- Carries a camera on each end and tilts both, through a sealed head.
- Datum: inner face of the right side plate; positive towards the left plate.
- Bearings, 25 bore and 7 wide: -7 to 0, and 92 to 99. Rubber lip seals run on 25 just outside them.
- Camera plates start at -15 and 107, with recesses 2 deep for the ends. Each has four M3 screws and two 3 mm dowels on a circle of 19.
- Drive wheel: 25 bore, from 9 to 27. It grips through a corrugated ring 10 wide that slips at 8 N m.
- A spring and a retaining ring 1.2 thick preload the right bearing from 0 to 2.1. An encoder ring, 25 bore, follows up to 9.
- Three 3 mm cables enter near the middle and leave at both ends.
- Load: 200 N down, 106 outside the right bearing.
- 200 a year.

Cables need a hollow shaft, and the seals need a surface that doesn't rust. I turn it from stainless 303, which cuts freely.

The length is 126 mm, so both ends sit in the camera plates' recesses. A middle part of 28 mm, from 27 to 92, gives the drive wheel one shoulder and the left bearing the other. The rest is 24.99 mm, a sliding fit for the bearings.

A bore of 12.5 passes the cables. They enter by a 12 mm hole at 50, close to the middle, where a loop can take up the tilting. The wall left at the ends is 6.2 mm, and the circle of 19 for screws and dowels runs down its middle.

A hand on a camera bends the shaft with 200 N × 106 mm = 21 N m. The weakest place near the bearing is the retaining ring's groove, at 23.9 mm: 17 MPa. The grip ring has a shallow groove of its own, 10 mm wide.

The part in CadQuery (millimetres):

```python
"""Tilt shaft."""

import math
import cadquery as cq

PITCH = {2: 0.4, 3: 0.5, 4: 0.7, 5: 0.8, 6: 1, 8: 1.25, 12: 1, 16: 1.5, 25: 1.5}  # ISO metric: coarse for screws, fine from M12 for sockets
CORE = {2: 1.6, 3: 2.5, 4: 3.3, 5: 4.2, 6: 5, 8: 6.8, 12: 11, 16: 14.5, 25: 23.5}  # tap drills
DOWEL = (3, 10)
DOWEL_TIGHT = 2.99
REAM_STOCK = 0.15


def sin(degrees):
    return math.sin(math.radians(degrees))


def cos(degrees):
    return math.cos(math.radians(degrees))


def ring(diameter, count, start=0):
    return [(diameter / 2 * cos(start + 360 * k / count), diameter / 2 * sin(start + 360 * k / count)) for k in range(count)]


def tap(work, places, size, depth):
    """Threads at their major diameter; under a blind one the tap drill runs on for three pitches."""
    work = work.pushPoints(places).hole(size, depth)
    return work.pushPoints(places).hole(CORE[size], depth + 3 * PITCH[size])


def ream(work, places, diameter, depth):
    """Blind holes for dowels; the pilot drill runs on by 1."""
    work = work.pushPoints(places).hole(diameter, depth)
    return work.pushPoints(places).hole(round(diameter) - REAM_STOCK, depth + 1)


def groove(floor, start, width):
    """Round the outside of a turned piece."""
    return cq.Workplane("XY", origin=(0, 0, start)).circle(floor / 2 + 5).circle(floor / 2).extrude(width)


SLIDE = 0.01
HEAD_SHAFT = 25
HEAD_SHOULDER = 28
HEAD_BORE = 12.5
HEAD_IN = 46
GEAR_TO = 27
WAVE_ROOM = 0.9
HEAD_CLIP = (23.9, 29, 1.2, 1.3)  # groove, outside, thickness, groove's width
RING_FROM = WAVE_ROOM + HEAD_CLIP[2]
CLUTCH = (23.6, 11.5, 10)  # groove for a tolerance ring: floor, from, width. It drives up to 8 N m, and slips before a hand can strip the teeth
CAMERA_X = 61
PLATE_T = 5
SHAFT_SCREWS = ring(19, 4, 45)
SHAFT_DOWELS = ring(19, 2)

SEAT_D = HEAD_SHAFT - SLIDE
TILT_GROOVES = [CLUTCH, (HEAD_CLIP[0], RING_FROM - HEAD_CLIP[3], HEAD_CLIP[3])]
PLATE_PILOT, SLEEVE = 2, (12, 9.6, 5)  # rubber sleeves line the holes of the cameras' cables: hole, bore, length
TILT_FROM, TILT_TO, TILT_PORT = HEAD_IN - CAMERA_X - PLATE_PILOT, HEAD_IN + CAMERA_X + PLATE_PILOT, HEAD_IN + 4

shoulder = cq.Workplane("XY", origin=(0, 0, GEAR_TO)).circle(HEAD_SHOULDER / 2).extrude(2 * HEAD_IN - GEAR_TO)
shaft = (
    cq.Workplane("XY", origin=(0, 0, TILT_FROM))
    .circle(SEAT_D / 2)
    .extrude(TILT_TO - TILT_FROM)
    .edges("%CIRCLE")
    .chamfer(0.5)
    .union(shoulder)
    .faces(">Z")
    .workplane(origin=(0, 0, TILT_TO))
    .hole(HEAD_BORE)
)
for size in TILT_GROOVES:
    shaft = shaft.cut(groove(*size))

# the cameras' cables enter here
shaft = shaft.cut(cq.Workplane("YZ", origin=(0, 0, TILT_PORT)).circle(SLEEVE[0] / 2).extrude(HEAD_SHOULDER))

for z in (TILT_FROM, TILT_TO):
    end = cq.Workplane(cq.Plane(origin=(0, 0, z), xDir=(1, 0, 0), normal=(0, 0, z)))
    shaft = tap(shaft.copyWorkplane(end), SHAFT_SCREWS, 3, 9)
    shaft = ream(shaft, [(y, x) for x, y in SHAFT_DOWELS], DOWEL_TIGHT, DOWEL[1] - PLATE_T + PLATE_PILOT)

result = shaft
```
